Design the cover that closes the inboard side of a hub motor, carries one wheel bearing and turns the parking brake's disc. Positions are along the axle from the tread's middle, outward positive, in mm.
- Hub: outside 150, bore 132, end face at -23, six M4 threads on a 141 circle. The joint takes a 129.3 x 1.5 O-ring.
- Bearing 6203, outside 40: -34 to -22. It takes up to 354 N and its outer ring turns with the cover.
- Shaft seal, outside 30: -42 to -35.
- Encoder ring 56 x 44 x 2, its back at -22.
- Brake disc: 38 square bore with R5 corners, lying between -41.7 and -37.1; 8 N m.
- The brake's front plate, bore 54, ends at -34.
- The stator inside runs with a 0.6 air gap.
- 300 a year.

The air gap decides the process. Spigot, bearing seat and seal seat are turned in one chucking, so the cover centres the bearing on the hub. The spigot is 131.94 mm, 0.06 mm under the bore. Aluminium 6061-T6 is light and machines well.

The O-ring groove has a 129.6 mm root. That leaves 1.2 mm for a 1.5 mm ring, a squeeze of one fifth. The bearing seat is 39.98 mm, a press fit for the turning ring. Aluminium grows more than steel, and the 0.02 mm is gone once cover and bearing are about 43 K warmer, so the ring is also set in retaining compound. A shallow 56.2 mm recess centres the encoder ring.

The brake's boss is turned to 46 mm and then milled to a 37.9 mm square. Turning first cuts off the square's corners, so they clear the disc's R5 corners, which reach 49.6 mm across. The wall between seal seat and flat is still almost 4 mm. The flange is 4 mm thick and has six 4.5 mm holes.

The model, in build123d:

```python
"""Hub cover."""

from build123d import *

TYRE_W = 46
HUB_D = 150
MAGNET_D = 132
HUB_PCD = 141
HUB_SCREWS = 6
BEARING_D = 40
BEARING_W = 12
BEARING_SEAT = BEARING_D - 0.02  # N7
INNER_BEARING_Z = -34
COVER_FACE = -27
COVER_END = -43
SPIGOT_END = -17.5
SEAL_D, SEAL_W, SEAL_Z = 30, 7, -42
O_RING_Z, O_RING_ROOT, O_RING_GROOVE = -20.3, 129.6, 2
DRIVE_SQUARE, SQUARE_PLAY, DRIVE_D, DRIVE_ROOT = 38, 0.1, 46, -35  # on the hub cover's boss: it turns the brake's disc
CLEAR = {3: 3.4, 4: 4.5, 5: 5.5, 6: 6.6, 8: 9}


def half_section(points):
    """The sketch of a round piece, from (radius, z) corners."""
    with BuildSketch(Plane.XZ) as section:
        with BuildLine():
            Polyline(*points, close=True)
        make_face()
    return section.sketch


COVER_INSIDE = [(MAGNET_D / 2 - 5, SPIGOT_END), (MAGNET_D / 2 - 5, INNER_BEARING_Z + BEARING_W + 0.5), (28.1, INNER_BEARING_Z + BEARING_W + 0.5),
                (28.1, INNER_BEARING_Z + BEARING_W), (BEARING_SEAT / 2 + 0.5, INNER_BEARING_Z + BEARING_W), (BEARING_SEAT / 2, INNER_BEARING_Z + BEARING_W - 0.5),
                (BEARING_SEAT / 2, INNER_BEARING_Z), (SEAL_D / 2 + 0.6, INNER_BEARING_Z), (SEAL_D / 2, SEAL_Z + SEAL_W), (SEAL_D / 2, SEAL_Z), (11, SEAL_Z), (11, COVER_END)]
COVER_OUTSIDE = [(DRIVE_D / 2 - 1, COVER_END), (DRIVE_D / 2, COVER_END + 1), (DRIVE_D / 2, DRIVE_ROOT), (25, DRIVE_ROOT), (28, COVER_FACE), (HUB_D / 2 - 0.5, COVER_FACE),
                 (HUB_D / 2, COVER_FACE + 0.5), (HUB_D / 2, -TYRE_W / 2)]
SPIGOT_D = MAGNET_D - 0.06

r, low, high = SPIGOT_D / 2, O_RING_Z - O_RING_GROOVE / 2, O_RING_Z + O_RING_GROOVE / 2
with BuildPart() as cover:
    revolve(half_section([*COVER_INSIDE, *COVER_OUTSIDE, (r, -TYRE_W / 2), (r, low), (O_RING_ROOT / 2, low), (O_RING_ROOT / 2, high), (r, high),
                          (r, SPIGOT_END - 0.5), (r - 0.5, SPIGOT_END)]), Axis.Z)
    with PolarLocations(HUB_PCD / 2, HUB_SCREWS):
        Hole(CLEAR[4] / 2)
    with BuildSketch(Plane.XY.offset(COVER_END)):
        Circle(DRIVE_D)
        Rectangle(DRIVE_SQUARE - SQUARE_PLAY, DRIVE_SQUARE - SQUARE_PLAY, mode=Mode.SUBTRACT)
    extrude(amount=DRIVE_ROOT - COVER_END, mode=Mode.SUBTRACT)

result = cover.part
```
